A wet mop drawer slides sideways out of a cleaning robot along a fixed steel bar, 3 mm thick and 44 mm high, and one rail runs on its upper edge and one on its lower. Each rail sits on the drawer's upright front wall, 1.5 mm stainless sheet and 392 mm long, whose face is 6 mm from the bar's middle plane and reaches 11 mm beyond its upper edge. Brackets are welded to the bar's far side, starting 10 mm from each edge. The end of the bar that the drawer meets first is bevelled by 4 mm at its upper and lower corners. From 11.4 mm behind this end, a square notch for the drawer's latch interrupts the upper edge for 11.6 mm. When the drawer is lifted, its 45 N hang 65 mm behind the bar. Cleaners push it in blind, with water and alkaline cleaner on everything and no grease. For 300 robots we need 600 a year.

The rail must slide wet and without grease, so it is acetal. It must be the copolymer, since alkaline cleaner attacks the homopolymer. An extruded profile of 12 × 18 mm already has the groove, and is sawn to 392 mm.

The groove is 3.4 mm wide, which gives the bar 0.2 mm on each side, and its middle lies 6 mm from the drawer's wall. It is 7 mm deep, so the rail holds the bar well and still stops about 3 mm short of the brackets. The hanging drawer loads each rail with about 45 × 65 / 37 = 79 N, spread along the groove.

Over the last 20 mm at both ends the groove is milled wider, by 2.5 mm on each side. A drawer that comes in crooked then finds the bar, and the same rail fits above and below. The groove is no deeper there: in height, the bevels of the bar lead the drawer in. They don't help at the notch. Before it the upper rail rests on only 11.4 - 4 = 7.4 mm of edge, and the two rails have 0.4 mm of play in height, so the front end can dip by 0.4 × 11.6 / 7.4 = 0.6 mm and catch on the notch's far corner. That corner of the bar must be bevelled too, by 2 mm.

Four M4 threads, 100 mm apart, go through the solid part of the section, 3.5 mm clear of the groove, and take screws through the drawer's wall.

The model, in FreeCAD:

```python
"""Rail. Both ends of its groove are flared, to find the bar."""

import FreeCAD as App
import Part
from FreeCAD import Vector

SIDES = (1, -1)
PLATE = 3
END_GAP = 3
MOP_HALF = 193
MOP_CARRIER_Y = 132
CHEEK_X = MOP_HALF + END_GAP
DRAWER_Y = (138, 256)
RAIL, RAIL_GROOVE, RAIL_PLAY, RAIL_FLARE, RAIL_SCREW_X, RAIL_SCREW_Z = (12, 18), 7, 0.2, (20, 2.5), (-150, -50, 50, 150), 5.5


def polygon(points):
    return Part.Face(Part.makePolygon(points + points[:1]))


def span(size, centre=0):
    return centre - size / 2, centre + size / 2


RAIL_HOLES = [Vector(0, y, RAIL_SCREW_Z) for y in RAIL_SCREW_X]


def rail_section():
    """x from the drawer's wall forward, z from the rail's outer edge."""
    (near, far), floor = span(PLATE + 2 * RAIL_PLAY, DRAWER_Y[0] - MOP_CARRIER_Y), RAIL[1] - RAIL_GROOVE
    return [(0, 0), (RAIL[0], 0), (RAIL[0], RAIL[1]), (far, RAIL[1]), (far, floor), (near, floor), (near, RAIL[1]), (0, RAIL[1])]


(length, rise), ((far, floor), (near, _)) = RAIL_FLARE, rail_section()[4:6]
part = polygon([Vector(x, -CHEEK_X, z) for x, z in rail_section()]).extrude(Vector(0, 2 * CHEEK_X, 0))
for side in SIDES:
    mouth = [(near, CHEEK_X - length), (far, CHEEK_X - length), (far + rise, CHEEK_X), (near - rise, CHEEK_X)]
    part = part.cut(polygon([Vector(x, side * y, floor) for x, y in mouth]).extrude(Vector(0, 0, RAIL_GROOVE)))
for place in RAIL_HOLES:
    part = part.cut(Part.makeCylinder(4 / 2, RAIL[0], place, Vector(1, 0, 0)))

result = part.removeSplitter()
Part.show(result)
```
